Each motor of a 50 g toy quadcopter sits in an upright tube, and the aircraft lands on the lower ends of the four tubes. This part closes a tube and meets the floor.

Sizes in mm from the tube's mouth, up into the tube:

- Tube: 9 outside, 7.5 bore. Four lengths of bead, each 2.2 long, stand 0.23 into the bore and end 0.9 up.
- Motor: 7 diameter, its flat end at 2.5. It must not drop.
- Two 0.6 wires leave the middle of the motor's end, turn below it and go out through a slot 1.9 wide in one side of the tube. They must not be pinched.
- The mouth must stay at least 5 above the floor.

Landing: a 1 m fall may put 0.5 J on one foot. Floors are hard, and must not be scratched. It is pushed in by hand without glue. 400,000 a year.

Soft landings, no scratches and a snap fit all point to a thermoplastic elastomer, moulded in one shot.

The foot is 5.6 mm across and holds the mouth 7 mm off the floor. A flange as wide as the tube stops it at the mouth. Above that a plug of 7.08 mm fills the space between the beads, and a ring-shaped barb stands 0.35 mm out from it just above them. The barb squeezes past the beads on the way in and catches behind them.

The plug's rim reaches 2.5 mm up, to the motor's end, and so keeps the motor in place. The plug is hollow, which gives the wires room to turn, and a notch 1.8 mm wide lets them out. A small key on the flange enters the tube's slot, so the notch can only face the wires.

The part in CadQuery (millimetres):

```python
"""Foot. Origin on the floor, Z up: the tube, here called the pod, has its mouth at z = 7 and its slot toward +X.

POD_TOP, POD_BOTTOM and MOTOR_TOP count from the seam of the aircraft's shells, SEAM_HEIGHT above the floor.
"""

import math
import cadquery as cq

SEAM_HEIGHT = 30.5
WALL = 0.8
PRESS = 0.04  # interference of the plug, on its diameter, between the beads of the pod
WIRE_GROOVE = 1.4
POD_R = 4.5
POD_TOP = -0.2
POD_BOTTOM = -23.5
POD_BORE_R = 3.75
BEAD = 0.23
BEAD_HEIGHT = 0.9
MOTOR_LENGTH = 20
MOTOR_TOP = POD_TOP - WALL
FOOT_HEIGHT = SEAM_HEIGHT + POD_BOTTOM
FOOT_FLANGE = 1.2
FOOT_D = 5.6
FOOT_BARB = 0.35  # a ring round the plug, whose back slopes 30 degrees like the tops of the beads
FOOT_TOP = SEAM_HEIGHT + MOTOR_TOP - MOTOR_LENGTH


def tan(angle):
    return math.tan(math.radians(angle))


plug, neck, barb = POD_BORE_R - BEAD + PRESS / 2, FOOT_HEIGHT - FOOT_FLANGE, FOOT_HEIGHT + BEAD_HEIGHT + 0.1
profile = (
    cq.Sketch()
    .polygon([(0, 0), (FOOT_D / 2 - 0.5, 0), (FOOT_D / 2, neck), (POD_R - 0.1, neck), (POD_R, FOOT_HEIGHT), (plug, FOOT_HEIGHT),
              (plug, barb - 0.1), (plug + FOOT_BARB, barb + 0.1), (plug + FOOT_BARB - 0.02, barb + 0.6),
              (plug - 0.2, FOOT_TOP), (2.4, FOOT_TOP), (2.3, FOOT_HEIGHT + 0.1), (1.3, FOOT_HEIGHT - 0.1), (1.05, 1.6), (0, 1.6),
              (0, 0)])
    .vertices(cq.selectors.NearestToPointSelector((FOOT_D / 2 - 0.5, 0, 0)))
    .fillet(1.2)
    .reset()
)
part = cq.Workplane("XZ").placeSketch(profile).revolve(360, (0, 0, 0), (0, 1, 0))

# notch for the motor's wires, drawn at its wide top and narrowing downward
notch_top = FOOT_TOP + 1
notch_depth = notch_top - (FOOT_HEIGHT + 0.15)
more = notch_depth * tan(2)
notch = (
    cq.Workplane(cq.Plane((3, 0, notch_top), (1, 0, 0), (0, 0, -1)))
    .rect(3 + 2 * more, WIRE_GROOVE + 0.4 + 2 * more)
    .extrude(notch_depth, taper=2)
)

# a key in the pod's slot turns the notch to the wires
key = (
    cq.Workplane("XY", origin=(POD_R - 0.6, 0, FOOT_HEIGHT))
    .rect(1, WIRE_GROOVE + 0.3)
    .extrude(0.7, taper=8)
)

result = part.cut(notch).union(key)
```
